- Connects shank and foot of a load-carrying exoskeleton, and lets the foot pitch and roll. Ten a year.
- Datum: middle of the ankle's pitch axis; x forward, y along that axis, z up.
- Shank: a tongue 28 wide, 34 at its bosses, on two taper rollers 20 × 42 × 15, back to back. Their cups rest 19.5 each side of the middle. Its lobes land on a flat floor at z = −22, at toes 25° up and 33° down.
- Its ears press on two coil springs, 22 diameter, at x = ±46. Each spring's lower end is at z = −47.
- A cap closes each bearing from outside, on three M3 screws 24.5 from the pitch axis, one of them straight above it.
- Foot: a block 64 wide, and 58 long over its bushes, on a 16 pin along x at z = −65. Its flat top is 14 above that pin, and it must stop at ±10°.
- Two 16 mm springs at y = ±19.5 stand between block and part.
- Load: 1.3 kN standing on one leg.
- Dust and knocks near the floor.

Two axes cross here, 65 apart in height, so the part is two forks set across each other, back to back. I mill it from one block of 7075-T6, with both bearing seats bored in line.

The upper fork is 58 wide with a gap of 36. Its seats are 41.98, each against a lip, and M3 threads round them take the end caps. The gap's floor at z = −22 is the pitch stop.

The lower fork has a gap of 58.2 between cheeks of 10.9, which hold the roll pin. Its underside limits the roll. With edges 29 from the middle it must lie (14 + 29 sin 10°)/cos 10° = 19.3 above the pin, so z = −45.7. That leaves 23.7 of metal between the forks.

Lugs at front and rear hold the pitch springs in pockets 6 deep. Lugs and lower cheeks are cut back to 28 wide, which saves weight. Shallow seats underneath locate the roll springs.

The part in build123d (millimetres):

```python
"""Ankle gimbal. About the ankle axis: a fork for the shank above, and one across it for the foot's block below."""

from math import cos, radians, sin
from types import SimpleNamespace as Sizes
from build123d import *

ANKLE_Z = 105
ANKLE_ROLL = 10
TONGUE = 14
GAP = 18
CHEEK = 29
SMALL = Sizes(pin=20, ring=27, outer=42, seat=41.98, lip=37, cup=12, hub=28, circle=24.5, nut=16, nut_high=8, nut_flats=24, seal=33)  # taper roller bearing 32004 X, 27 kN static
SEAT_FLOOR = 19.5
LEAD = 0.5
HUB_SCREWS = (90, 210, 330)
SWIVEL_D = 16
SWIVEL_GAP = 29.1
SWIVEL_CHEEK = 40
SPRING = Sizes(d=16, wire=2.5, coils=7, fitted=34, free=42)  # centres the ankle's roll
ANKLE_SPRING = Sizes(d=22, wire=2.4, coils=10, fitted=64, free=92, seat=6)
ROLL_SPRING_ARM = 19.5
ANKLE_SPRING_ARM = 46
SPRING_SEAT = 2.5
ROLL_Z = 40
YAW_BLOCK_TOP = 54
GIMBAL_FLOOR = 83
SPRING_SHELF = 64
X, Y, Z = Vector(1, 0, 0), Vector(0, 1, 0), Vector(0, 0, 1)
CUT = Mode.SUBTRACT
STANDING = (Align.CENTER, Align.CENTER, Align.MIN)


def polar(radius, angle, centre=(0, 0)):
    return centre[0] + radius * cos(radians(angle)), centre[1] + radius * sin(radians(angle))


def rocker_floor(face, half, angle):
    """How far from the axis a floor lies whose edge stops a rocking face at that angle."""
    return (face + half * sin(radians(angle))) / cos(radians(angle))


GIMBAL_UNDER = ROLL_Z + rocker_floor(YAW_BLOCK_TOP - ROLL_Z, CHEEK, ANKLE_ROLL)


def outline(*corners):
    """A polygon; a third number rounds that corner."""
    with BuildSketch() as s:
        with BuildLine():
            Polyline(*[c[:2] for c in corners], close=True)
        make_face()
        for c in corners:
            if len(c) > 2:
                fillet(s.vertices().sort_by_distance((*c[:2], 0))[0], c[2])
    return s.sketch


def box(u0, u1, v0, v1, radius=0):
    with BuildSketch() as s:
        with Locations(((u0 + u1) / 2, (v0 + v1) / 2)):
            Rectangle(abs(u1 - u0), abs(v1 - v0))
        if radius:
            fillet(s.vertices(), radius)
    return s.sketch


def discs(d, *centres):
    with BuildSketch() as s:
        with Locations(*(centres or [(0, 0)])):
            Circle(d / 2)
    return s.sketch


def along_x(sketch, a, b, mode=Mode.ADD):
    """Extrudes a sketch in (y, z)."""
    extrude(Plane.YZ.offset(a) * sketch, b - a, dir=X, mode=mode)


def along_y(sketch, a, b, mode=Mode.ADD):
    """Extrudes a sketch in (x, z)."""
    extrude(Plane.XZ.offset(-a) * sketch, b - a, dir=Y, mode=mode)


def along_z(sketch, a, b, mode=Mode.ADD):
    """Extrudes a sketch in (x, y)."""
    extrude(Plane.XY.offset(a) * sketch, b - a, dir=Z, mode=mode)


def holes(mouths, way, d, depth, lead=0):
    with Locations(*[Plane(tuple(at), z_dir=way) for at in mouths]):
        Cylinder(d / 2, depth, align=STANDING, mode=CUT)
        if lead:
            Cone(d / 2 + lead, d / 2, lead, align=STANDING, mode=CUT)


def seat(centre, way, d, half):
    """A through bore with a lead-in at each end."""
    for k in (1, -1):
        holes([Vector(centre) - way * k * half], way * k, d, 2 * half, LEAD)


def on_y(y, points):
    return [(x, y, z) for x, z in points]


def cup_seat(size, z, k):
    """A bearing's cup is pressed in from outside, against a lip."""
    holes([(0, k * CHEEK, z)], Y * -k, size.seat, CHEEK - SEAT_FLOOR, LEAD)
    holes([(0, k * CHEEK, z)], Y * -k, size.lip, CHEEK - GAP)


def fork_bore(size, z=0):
    """Both bearing seats of a fork, in line, and the screws round them."""
    for k in (-1, 1):
        cup_seat(size, z, k)
    holes(on_y(-CHEEK, [polar(size.circle, a, (0, z)) for a in HUB_SCREWS]), Y, 3, 2 * CHEEK)


roll, under, floor, shelf = (z - ANKLE_Z for z in (ROLL_Z, GIMBAL_UNDER, GIMBAL_FLOOR, SPRING_SHELF))
half = [(SWIVEL_GAP, under), (SWIVEL_GAP, roll - 14), (SWIVEL_CHEEK, roll - 14), (SWIVEL_CHEEK, shelf - 9), (59, shelf - 9), (59, shelf), (SMALL.hub, shelf, 5), (SMALL.hub, 0)]
with BuildPart() as p:
    along_y(outline(*half, *[(-x, *rest) for x, *rest in half[::-1]]), -CHEEK, CHEEK)
    along_y(discs(2 * SMALL.hub), -CHEEK, CHEEK)
    along_y(box(-40, 40, floor, 40), -GAP, GAP, CUT)
    for k in (-1, 1):
        for j in (-1, 1):
            along_z(box(k * 20, k * 80, j * TONGUE, j * 50), roll - 20, under, CUT)
            along_z(box(k * 33, k * 80, j * TONGUE, j * 50, 9), under, floor, CUT)
    along_x(box(-40, 40, roll - 20, roll) - discs(2 * TONGUE, (0, roll)), -50, 50, CUT)
    fork_bore(SMALL)
    seat((0, 0, roll), X, SWIVEL_D, SWIVEL_CHEEK)
    holes([(k * ANKLE_SPRING_ARM, 0, shelf) for k in (-1, 1)], -Z, ANKLE_SPRING.d + 0.5, ANKLE_SPRING.seat)
    holes([(0, k * ROLL_SPRING_ARM, under) for k in (-1, 1)], Z, SPRING.d + 0.5, SPRING_SEAT)

result = p.part
```
